- The robot's tool face: customers bolt grippers and torches to it and change them often.
- Outer side to ISO 9409-1-40-4-M6: rim 50 h8, recess 25 H7, four M6 on a 40 mm circle, one 6 H7 pin hole on the same circle.
- Inner side: a reducer's output, 44 mm across, standing 2.5 mm proud of its fixed case. It has eight M3 threads on a 34 mm circle, 7 mm deep, and a slot for a 4 mm dowel 16 mm from the axis.
- The tool face lies 11.5 mm ahead of the output's face.
- Peak drive torque 28 N m; payload 6 kg.
- A loose 5 mm key must be able to set the flange's zero against the wrist.
- 300 a year.

Threads that see new tools often should be steel, so this is C45, turned, drilled and blackened.

The back is recessed 44 mm wide and 2 mm deep. It centres on the reducer's output and leaves 0.5 mm to the fixed case. The flange is 13.5 mm thick at the rim and 11.5 mm over the output. If the M6 threads ran right through, a tool screw that reaches in more than 11.5 mm would push the flange off its M3 screws. So they are tapped only 9 mm deep, one and a half diameters. The last 2.5 mm over the output have only the tap's run-out in a 5 mm hole, where a long screw jams before it meets the output. It would still leave the tool loose, so the robot's manual must limit the reach to 9 mm.

All the screws have to share a narrow ring. The eight M3 are turned 22.5° from the M6. Their 6 mm counterbores leave 1.5 mm to the 25 mm recess and 1.8 mm to the M6 threads. At 5.5 mm deep they sink the heads below the tool face, and M3 × 12 screws reach 6 mm into the output.

Peak torque needs 28 / (8 × 0.017) = 206 N of friction per screw, so the 4 mm dowel only sets the angle. A 5 mm notch in the back rim takes the zero key.

The part in FreeCAD (millimetres):

```python
"""Tool flange. The origin is the wrist's centre, on the flange's axis; the tool face looks along +x, and the reducer's output ends at x = 100.5."""

import math
import FreeCAD as App
import Part
from FreeCAD import Vector

FLANGE_X = 112  # wrist centre to the tool face
LEAD_IN = 0.5
ZERO_KEY = 5
PITCH = {3: 0.5, 4: 0.7, 5: 0.8, 6: 1, 8: 1.25, 10: 1.5, 12: 1.75, 16: 1.5, 32: 1.5}  # M16 and M32 are gland threads
CLEARANCE = {3: 3.4, 4: 4.5, 5: 5.5, 6: 6.6, 8: 9, 10: 11, 12: 13.5}


def polar(radius, angle):
    return radius * math.cos(math.radians(angle)), radius * math.sin(math.radians(angle))


def circle_of(count, pitch_circle, start=0):
    return [polar(pitch_circle / 2, start + 360 * k / count) for k in range(count)]


def outward(way):
    return 1 if way[0] == "+" else -1


def clear(way, level, spots, thread, depth, sink):
    d = CLEARANCE[thread]
    return sink_in(way, level, spots, [(sink[0], 0), (sink[0], sink[1]), (d, sink[1]), (d, depth), (0, depth)])


def dowelled(way, level, spots, d, depth):
    drill, drilled = d - 0.2, depth + 2
    return sink_in(way, level, spots, [(d, 0), (d, depth), (drill, depth), (drill, drilled), (0, drilled + 0.3 * drill)])


def zero_notch(level, root, depth):
    """A keyway for the zero gauge, which runs out of a rim toward +y."""
    r = ZERO_KEY / 2
    start, end = root + r, root + 2 * ZERO_KEY
    a, b = Vector(level, start, -r), Vector(level, end, -r)
    c, d = Vector(level, end, r), Vector(level, start, r)
    edges = [
        Part.LineSegment(a, b).toShape(),
        Part.LineSegment(b, c).toShape(),
        Part.LineSegment(c, d).toShape(),
        Part.Arc(d, Vector(level, root, 0), a).toShape(),
    ]
    return Part.Face(Part.Wire(edges)).extrude(Vector(depth, 0, 0))


def tapped(way, level, spots, thread, depth):
    drill, drilled = core_drill(thread), depth + 3 * PITCH[thread]
    return sink_in(way, level, spots, [(thread, 0), (thread, depth), (drill, depth), (drill, drilled), (0, drilled + 0.3 * drill)])


def core_drill(thread):
    return round(thread - PITCH[thread] + 0.01, 1)


def turned(profile, centre=(0, 0)):
    """Revolves a profile of (diameter, level) about a line along x."""
    y, z = centre
    points = [Vector(level, y + d / 2, z) for d, level in profile]
    section = Part.Face(Part.makePolygon(points + points[:1]))
    return section.revolve(Vector(0, y, z), Vector(1, 0, 0), 360)


def sink_in(way, level, spots, profile):
    """Round forms of (diameter, depth) to cut into a face at each spot."""
    section = [(d, level - outward(way) * depth) for d, depth in [(0, 0), *profile]]
    return [turned(section, s) for s in spots]


J6_CASE_END = 98
J6_FACE = 100.5
J6_OUTPUT_D = 44
J6_OUTPUT_SPOTS = circle_of(8, 34, 22.5)
J6_DOWEL = [(-16, 0)]
TOOL_D, TOOL_BACK, TOOL_RECESS, TOOL_CIRCLE = 50, J6_CASE_END + 0.5, (25, 6), 40
TOOL_CHAMFER = 1
BORE_D = 8
RECESS_X = FLANGE_X - TOOL_RECESS[1]

TOOL_CUTS = [
    *tapped("+X", FLANGE_X, circle_of(4, TOOL_CIRCLE, 45), 6, 9),  # only the core drill breaks through, so a long tool screw jams short of the output
    *dowelled("+X", FLANGE_X, [(0, TOOL_CIRCLE / 2)], 6, 7),
    *clear("+X", FLANGE_X, J6_OUTPUT_SPOTS, 3, FLANGE_X - J6_FACE, (6, 5.5)),
]
TOOL_BEHIND = [*dowelled("-X", J6_FACE, J6_DOWEL, 4, 5), zero_notch(TOOL_BACK, J6_OUTPUT_D / 2 - 3, 3.5)]

outside = [
    (TOOL_D - 2 * TOOL_CHAMFER, TOOL_BACK),
    (TOOL_D, TOOL_BACK + TOOL_CHAMFER),
    (TOOL_D, FLANGE_X - TOOL_CHAMFER),
    (TOOL_D - 2 * TOOL_CHAMFER, FLANGE_X),
]
inside = [
    (J6_OUTPUT_D + 2 * LEAD_IN, TOOL_BACK),
    (J6_OUTPUT_D, TOOL_BACK + LEAD_IN),
    (J6_OUTPUT_D, J6_FACE),
    (BORE_D + 2 * LEAD_IN, J6_FACE),
    (BORE_D, J6_FACE + LEAD_IN),
    (BORE_D, RECESS_X - LEAD_IN),
    (BORE_D + 2 * LEAD_IN, RECESS_X),
    (TOOL_RECESS[0], RECESS_X),
    (TOOL_RECESS[0], FLANGE_X - LEAD_IN),
    (TOOL_RECESS[0] + 2 * LEAD_IN, FLANGE_X),
]

flange = turned(outside + inside[::-1])
for tool in TOOL_CUTS + TOOL_BEHIND:
    flange = flange.cut(tool)

result = flange.removeSplitter()
Part.show(result)
```
